Between the suction bulb and the handle of a pipette controller, one part closes the bulb, lets squeezed air out and joins the bulb to the valve unit. With the handle's neck mouth as datum (36.4 mm bore, 40.3 mm outside), the bulb's flange above is 38.6 mm across with a 30.6 mm mouth, and a screwed ring clamps it down; from below comes a 10.3 mm tube ending 1.4 mm above the datum, with 12.3 mm collars up to 4.8 below it and a 1.5 mm O-ring at 7 below. The outlet is a rubber umbrella valve, 8.2 mm across, with a 2 mm stem and a 2.8 mm bead made for a 1.5 mm wall, and it opens downward into the neck; suction reaches 10 kPa, and 50,000 are required annually.

All the bores here run in one direction, so a single PP moulding with a straight pull does it.

The 38.6 mm disc matches the flange and rests on the neck. It is 1.5 mm thick, as the umbrella's stem asks. A collar 31.4 mm across and 3.2 mm high stretches the bulb's mouth by 0.8 mm and keeps the neck from folding inward under the ring.

Below, a spigot 10 mm long slides over the tube. Its 12.7 mm bore squeezes the O-ring by about 20% and has a lead-in at its mouth. Above the collars it steps in to 10.9 mm.

The umbrella sits 12.3 mm off the axis, which leaves 0.5 mm between its rim and the 15.4 mm spigot. Two 1.4 mm holes, 5 mm apart, lie inside its rim. The stem's hole is countersunk from below, where the bead is pulled in.

The model, in build123d:

```python
"""Bulb plug. A disc under the bulb's flange, with a collar in its neck and a spigot over the valve unit's tube"""

from build123d import *

DRAFT = 0.01
PLAY = 0.1
ROOT_R = 0.4
CONE_H = 37.5
SHELL_H = 82
NECK_L = 6.5
FLANGE_D = 38.6
BULB_BORE = 30.6
PLUG_T, COLLAR_H, COLLAR_T, COLLAR_GRIP = 1.5, 3.2, 1.4, 0.4  # the bulb's neck is gripped between collar and ring
SPIGOT_D, SPIGOT_L = 15.4, 10
UMBRELLA_Y = 12.3
UMBRELLA_STEM = 2
UMBRELLA_BEAD = 0.4
EXHAUST_D = 1.4
EXHAUST_PITCH = 5
VALVE_Z = 53
END_PLAY = 0.5
THIMBLE_D = 10.3
GROOVE_Z = 27.5
GROOVE_DEPTH = 1.2
GROOVE_W = 2
GROOVE_WALL = 1.2
LEAD_IN = 0.8
VALVE_AT = CONE_H + VALVE_Z
PLUG_AT = CONE_H + SHELL_H + NECK_L
SPIGOT_STEP = VALVE_AT + GROOVE_Z + GROOVE_W + GROOVE_WALL + 2 * END_PLAY - PLUG_AT


def turned(*outline):
    """The solid of revolution about Z of an outline of (r, z), or (r, z, radius) at a rounded corner."""
    with BuildPart() as solid:
        with BuildSketch(Plane.XZ) as section:
            Polygon(*[corner[:2] for corner in outline], align=None)
            for r, z, radius in (corner for corner in outline if len(corner) == 3):
                fillet(section.vertices().sort_by_distance((r, z))[0], radius)
        revolve(axis=Axis.Z)
    return solid.part


collar, top, spigot = BULB_BORE / 2 + COLLAR_GRIP, PLUG_T + COLLAR_H, SPIGOT_D / 2
seal, bore = THIMBLE_D / 2 + GROOVE_DEPTH, THIMBLE_D / 2 + 3 * PLAY
with BuildPart() as plug:
    add(turned((seal + 0.5, -SPIGOT_L), (spigot - DRAFT * SPIGOT_L, -SPIGOT_L), (spigot, 0, 0.2), (FLANGE_D / 2, 0), (FLANGE_D / 2, PLUG_T),
               (collar, PLUG_T, 0.2), (collar - DRAFT * COLLAR_H, top, LEAD_IN), (collar - COLLAR_T + PLAY, top), (collar - COLLAR_T, PLUG_T, ROOT_R),
               (bore + PLAY, PLUG_T), (bore, SPIGOT_STEP), (seal - DRAFT * (SPIGOT_L + SPIGOT_STEP), SPIGOT_STEP, ROOT_R), (seal, LEAD_IN - SPIGOT_L)))
    with Locations(Pos(0, UMBRELLA_Y) * Rot(0, 180, 0)):
        CounterSinkHole(UMBRELLA_STEM / 2, UMBRELLA_STEM / 2 + UMBRELLA_BEAD, PLUG_T)
        with GridLocations(EXHAUST_PITCH, 0, 2, 1):
            Hole(EXHAUST_D / 2, PLUG_T)

result = plug.part
```
